Job: pass the drive between two other gears in a mini servo, both on one axis 7.8 mm away. Heights count from this gear's underside.

The driving pinion is PA6 with 11 teeth, module 0.3, 20°, shift 0.45, from z -0.4 to 1.8. The driven wheel is glass-filled nylon with 41 teeth, module 0.3, 25°, shift -0.55, from z 1.8 to 4.5. Both reductions are 41:11.

The gear turns on a steel pin of 1.2 mm that hangs from the cover. The pin's lower end sits in a fixed round post, 3.2 mm across, whose top is at z 0.75; the gear has to rest on this post and be centred by it until the cover and pin arrive from above. The cover's thrust face is at z 4.85. Another wheel turns just below, with its top at z -0.4.

At stall this gear carries about 35 mN·m, with up to 54 MPa at the tooth roots. Make 200,000 a year, for greased running.

Both mates are nylon, so acetal is the natural partner: it slides well on them and yields at about 65 MPa, above the 54 expected.

The 41-tooth wheel has a 1.4 mm face, and the 11-tooth pinion rises from it to z 4.75. That covers the driven wheel with 0.25 mm to spare and leaves 0.1 mm of end play under the cover.

A hollow 3.4 mm across and 0.85 mm deep drops over the post and holds the gear upright before the pin is there. It leaves a 0.55 mm web between wheel and pinion. At the pinion's root radius of 1.4 mm, 35 mN·m is 25 N over 4.8 mm², about 5 MPa in shear.

The bore is 1.23 mm and runs 3.6 mm on the pin. Its 0.3 mm lead-in faces up, because the pin enters blind with the cover. Injection moulding through three pin gates fills the wheel evenly. The gates lie in wells outside the hollow, clear of the wheel below.

The model, in FreeCAD:

```python
"""Second gear."""

from math import acos, cos, pi, radians, sin, tan
import FreeCAD as App
import Part
from FreeCAD import Vector

LEAD_IN = 0.3
DECK_Z = 17.5
PIP_H = 0.2
STAGES = [(0.2, 10, 59), (0.3, 11, 41), (0.3, 11, 41), (0.6, 9, 20)]
FORMS = [(20, 0.45, 1.35, 0.6), (20, 0.45, 1.35, 0.6), (25, 0.55, 1.4, 0.6), (25, 0.1, 1.1, 0.75)]
BACKLASH = [0.055, 0.05, 0.03, 0.03]  # in mm, for each pair of gears; more where the PA6 gear that drives this one swells with damp
TIP_ROOMS = [(0.45, 0.35), (0.25, 0.25), (0.25, 0.25), (0.25, 0.25)]  # in modules
ROOT_ROUND = 0.4  # in modules
FACES = [0.8, 1.4, 2.7, 3.3]  # of the wheels
END_PLAY, PASS_GAP = 0.1, 0.4  # up and down, and between the wheels as drawn
THRUST_H = 0.15
OVERHANG = 0.25
FIRST_Z = DECK_Z + THRUST_H + END_PLAY
SECOND_Z = FIRST_Z + FACES[0] + PASS_GAP
THIRD_Z = SECOND_Z + FACES[1] + PASS_GAP
SECOND_TOP_Z = THIRD_Z + FACES[2] + OVERHANG
GATE_RING, GATE_D, GATE_WELL_D, GATE_SINKS = 3.4, 0.6, 1.4, (0.2, 0.3, 0.3)
SLIDE_D = 1.23
BRIDGE_TOP_R = 1.6
BRIDGE_GAP = 0.1
BRIDGE_TOP_Z = 19.7


def teeth(stage, pinion, facing):
    """Involute outline of a stage's pinion or wheel. Toward its mate, at the angle facing, a pinion has a tooth and a wheel a gap."""
    module, count = STAGES[stage][0], STAGES[stage][1 if pinion else 2]
    angle, shift, *addenda = FORMS[stage]
    shift, alpha = (shift if pinion else -shift), radians(angle)
    own, mate = addenda if pinion else addenda[::-1]
    base = module * count / 2 * cos(alpha)
    root, tip = module * (count / 2 - mate - TIP_ROOMS[stage][0 if pinion else 1]), module * (count / 2 + own)
    foot, pitch = max(base, root + ROOT_ROUND * module), 2 * pi / count

    def half(r):
        roll = acos(min(base / r, 1))
        return (pi / 2 + 2 * shift * tan(alpha) - BACKLASH[stage] / module / 2) / count + tan(alpha) - alpha - tan(roll) + roll

    def point(r, angle):
        return Vector(r * cos(angle), r * sin(angle), 0)

    def spline(points):
        curve = Part.BSplineCurve()
        curve.interpolate(points)
        return curve.toShape()

    flank = [foot + (tip - foot) * (k / 4) ** 1.5 for k in range(5)]
    edges = []
    for k in range(count):
        mid = radians(facing) + (k if pinion else k + 0.5) * pitch
        edges += [
            spline([point(r, mid - half(r)) for r in flank]),
            Part.Arc(point(tip, mid - half(tip)), point(tip, mid), point(tip, mid + half(tip))).toShape(),
            spline([point(r, mid + half(r)) for r in flank]),
            Part.Arc(point(foot, mid + half(foot)), point(root, mid + pitch / 2), point(foot, mid + pitch - half(foot))).toShape(),
        ]
    return Part.Face(Part.Wire(edges))


def lead_in(x, y, z, d, size, up):
    """The cone that chamfers a hole's mouth at height z; up is 1 if the mouth looks up, -1 if it looks down."""
    return Part.makeCone(d / 2 + size, d / 2 - size / 2, 1.5 * size, Vector(x, y, z), Vector(0, 0, -up))


def gate_wells(stage):
    """The wells under a stage's wheel, each round the stub of a gate."""
    sink = GATE_SINKS[stage]
    well = Part.makeCone(GATE_WELL_D / 2, GATE_WELL_D / 2 - sink / 2, sink, Vector(GATE_RING, 0, 0))
    well = well.cut(Part.makeCylinder(GATE_D / 2, PIP_H, Vector(GATE_RING, 0, sink - PIP_H)))
    return [well.rotated(Vector(0, 0, 0), Vector(0, 0, 1), k * 120) for k in range(3)]


hollow, seat, top = BRIDGE_TOP_R + BRIDGE_GAP, BRIDGE_TOP_Z + END_PLAY - SECOND_Z, SECOND_TOP_Z - SECOND_Z
wheel = teeth(1, False, 180).extrude(Vector(0, 0, FACES[1]))
pinion = teeth(2, True, 180).extrude(Vector(0, 0, top - FACES[1]))
gear = wheel.fuse(pinion.translated(Vector(0, 0, FACES[1]))).removeSplitter()
# hollow that sits on the fixed post (BRIDGE in the names above), and the bore, which the pin enters from above
gear = gear.cut(Part.makeCylinder(hollow, seat))
gear = gear.cut(lead_in(0, 0, 0, 2 * hollow, LEAD_IN, -1))
gear = gear.cut(Part.makeCylinder(SLIDE_D / 2, top))
gear = gear.cut(lead_in(0, 0, top, SLIDE_D, LEAD_IN, 1))
for well in gate_wells(1):
    gear = gear.cut(well)

result = gear
Part.show(result)
```
